- Drives a sweeping brush of a floor robot from a small motor; 200,000 a year.
- Datum: the gear's axis is z, pointing up, and its mid-plane, z = 0, holds the worm's axis.
- Bought acetal worm: module 0.5, single start, pitch diameter 5, lead angle 5.7°, axis 12.5 mm from the gear's. It turns at 7,500 rpm, and the brush should turn at close to 190.
- Brush shaft, steel, from below: 4 mm across up to a shoulder at z = −3.8, then a knurled end of 3 mm, 6 long.
- Acetal housing: a 4.15 bore above and below, inner faces at z = ±4, upper outside face at z = 9.1, radial room 11.3. The shaft fills only the lower bore.
- Torque: 0.012 N m running, 0.045 stalled. Greased, closed in.

7,500 over 190 asks for about 40:1, and 40 teeth of module 0.5 have a pitch diameter of 20, which fits the 12.5 mm centre distance exactly. At stall a tooth takes 0.045 N m / 10 mm = 4.5 N, light work for a 4 mm face in PA6. PA6 also rubs better on the acetal worm than acetal would.

The teeth are straight, though the worm leads by 5.7 degrees. Contact is small, but the gear leaves its mould without unscrewing.

The shaft stops inside the gear, so the upper bore needs a journal. I mould one on: a solid stub of 3.9, 4.8 long. The hub, 6.8 across and 7.6 long, has a blind 2.92 hole for the knurl and takes thrust on the housing's faces with 0.2 to each side.

Both faces are sunk to a 1.8 web, about as thick as the rim under the teeth, so that it shrinks evenly and stays round.

The part in FreeCAD (millimetres):

```python
"""Brush gear."""

import math
import FreeCAD as App
import Part
from FreeCAD import Vector

THIN = 1.5
MODULE = 0.5
BACKLASH = 0.05
LEAD = math.pi * MODULE
BRUSH_GEAR_N = 40
GEAR_HALF = 2
MOTOR_FLATS = 15.1
CASE_ROOM = MOTOR_FLATS / 2 + 0.05  # half depth of the room in the housing
CASE_HALF = CASE_ROOM + THIN
SHAFT_D = 4
BRUSH_GEAR_HUB = 3.8
SEAT_D = 3
SEAT_L = 6


def teeth(n, z):
    """Involute outline, 20 degrees, with a tooth on +x, as a face at the height z."""
    pitch = MODULE * n / 2
    base, root, tip = pitch * math.cos(math.radians(20)), pitch - MODULE * 1.25, pitch + MODULE

    def involute(r):
        a = math.acos(min(base / r, 1))
        return math.tan(a) - a

    def half(r):
        return (LEAD / 2 - BACKLASH) / (2 * pitch) + involute(pitch) - involute(r)

    def at(r, side, k):
        angle = 2 * math.pi * k / n + side * half(r)
        return Vector(r * math.cos(angle), r * math.sin(angle), z)

    low = max(base, root)
    edges = []
    for k in range(n):
        if low > root:
            edges.append(Part.makeLine(at(root, -1, k), at(low, -1, k)))
        edges.append(Part.Arc(at(low, -1, k), at((low + tip) / 2, -1, k), at(tip, -1, k)).toShape())
        edges.append(Part.makeLine(at(tip, -1, k), at(tip, 1, k)))
        edges.append(Part.Arc(at(tip, 1, k), at((low + tip) / 2, 1, k), at(low, 1, k)).toShape())
        if low > root:
            edges.append(Part.makeLine(at(low, 1, k), at(root, 1, k)))
        edges.append(Part.makeLine(at(root, 1, k), at(root, -1, (k + 1) % n)))
    return Part.Face(Part.Wire(edges))


gear = teeth(BRUSH_GEAR_N, -GEAR_HALF).extrude(Vector(0, 0, 2 * GEAR_HALF))
for z in (0.9, -GEAR_HALF):
    gear = gear.cut(Part.makeCylinder(7.6, GEAR_HALF - 0.9, Vector(0, 0, z)))

hub = Part.makeCylinder(3.4, 2 * BRUSH_GEAR_HUB, Vector(0, 0, -BRUSH_GEAR_HUB))

# its own stub is the upper journal
top = CASE_HALF - 0.5
stub = Part.makeCylinder((SHAFT_D - 0.1) / 2, top - BRUSH_GEAR_HUB, Vector(0, 0, BRUSH_GEAR_HUB))
stub = stub.makeChamfer(0.4, [e for e in stub.Edges if e.CenterOfMass.z > top - 0.01])

gear = gear.fuse(hub).fuse(stub).removeSplitter()

# Pin hole, with a lead-in at the mouth
seat_r = (SEAT_D - 0.08) / 2
mouth = Vector(0, 0, -BRUSH_GEAR_HUB)
gear = gear.cut(Part.makeCylinder(seat_r, SEAT_L + 0.3, mouth))
gear = gear.cut(Part.makeCone(seat_r + 0.2, seat_r, 0.2, mouth))

result = gear
Part.show(result)
```
